A 10 mm square potentiometer must be held against its seat inside a servo, also while a gear is pressed onto its shaft from the far side with an anvil backing this part. From the shaft's axis on the potentiometer's back, two bosses for 1.7 x 6 mm thread-forming screws stand at 6.8 mm on either side and end 0.05 mm short of the back; the case's end wall is 8.6 mm away along that line, and stiff legs pass 5.3 mm to one side of it. The year's need is 50,000.

A plain bar across the back does the job: 17 x 5 x 1.5 mm, with two 1.9 mm holes at 13.6 mm pitch. Its ends stop 0.1 mm short of the case wall, and at 5 mm wide it stays well clear of the legs.

Because the back stands 0.05 mm proud of the bosses, the bar touches the potentiometer first and bends as the screws go home. For a 5 x 1.5 mm section of glass-filled nylon at 6 GPa, that is about 20 N a screw. It holds the body without slack and without crushing it.

At 1.5 mm thick the bar leaves the screws over 4 mm of bite. Its flat outer face gives the anvil a square rest. The mould parts at the face that bears on the potentiometer, and the sides have 1 degree of draft.

The part in build123d (millimetres):

```python
"""Potentiometer clamp."""

from math import radians, tan
from build123d import *

DRAFT = 0.5
PLAY = 0.1
CLAMP_L, CLAMP_W, CLAMP_T, CLAMP_PITCH = 17, 5, 1.5, 13.6
POT_SCREW_D = 1.7


def drafted(outline, z0, z1, angle=DRAFT, mode=Mode.ADD, blend=0):
    """An outline raised or sunk from z0 to z1, narrowing by the draft angle; blend rounds its far edges."""
    root = Plane((0, 0, z0), z_dir=(0, 0, z1 - z0))
    for face in outline.faces():
        solid = Solid.extrude(face.translate((0, 0, z0)), (0, 0, z1 - z0))
        solid = solid.draft([f for f in solid.faces() if abs(f.normal_at().Z) < 0.5], root, angle)
        add(solid.fillet(blend, solid.edges().group_by(Axis.Z)[-1 if z1 > z0 else 0]) if blend else solid, mode=mode)


def boss(places, d, z0, z1, angle=DRAFT, mode=Mode.ADD):
    """Round bosses or cored holes, d across at z0 and narrowing toward z1."""
    high = abs(z1 - z0)
    for x, y in places:
        plane = Plane((x, y, z0), x_dir=(1, 0, 0), z_dir=(0, 0, z1 - z0))
        solid = Solid.make_cone(d / 2, d / 2 - high * tan(radians(angle)), high, plane) if angle else Solid.make_cylinder(d / 2, high, plane)
        add(solid, mode=mode)


def hole(places, d, z0, z1, angle=0, lead_in=0):
    """Holes that open at z0, with a lead-in chamfer there."""
    boss(places, d, z0, z1, angle, Mode.SUBTRACT)
    if lead_in:
        boss(places, d + 2 * lead_in, z0, z0 + (lead_in if z1 > z0 else -lead_in), 45, Mode.SUBTRACT)


def rounded(length, width, radius):
    with BuildSketch() as outline:
        RectangleRounded(length, width, radius)
    return outline.sketch


with BuildPart() as clamp:
    drafted(rounded(CLAMP_L, CLAMP_W, 1), 0, CLAMP_T, 1)
    hole([(i * CLAMP_PITCH / 2, 0) for i in (-1, 1)], POT_SCREW_D + 2 * PLAY, 0, CLAMP_T)

result = clamp.part
```
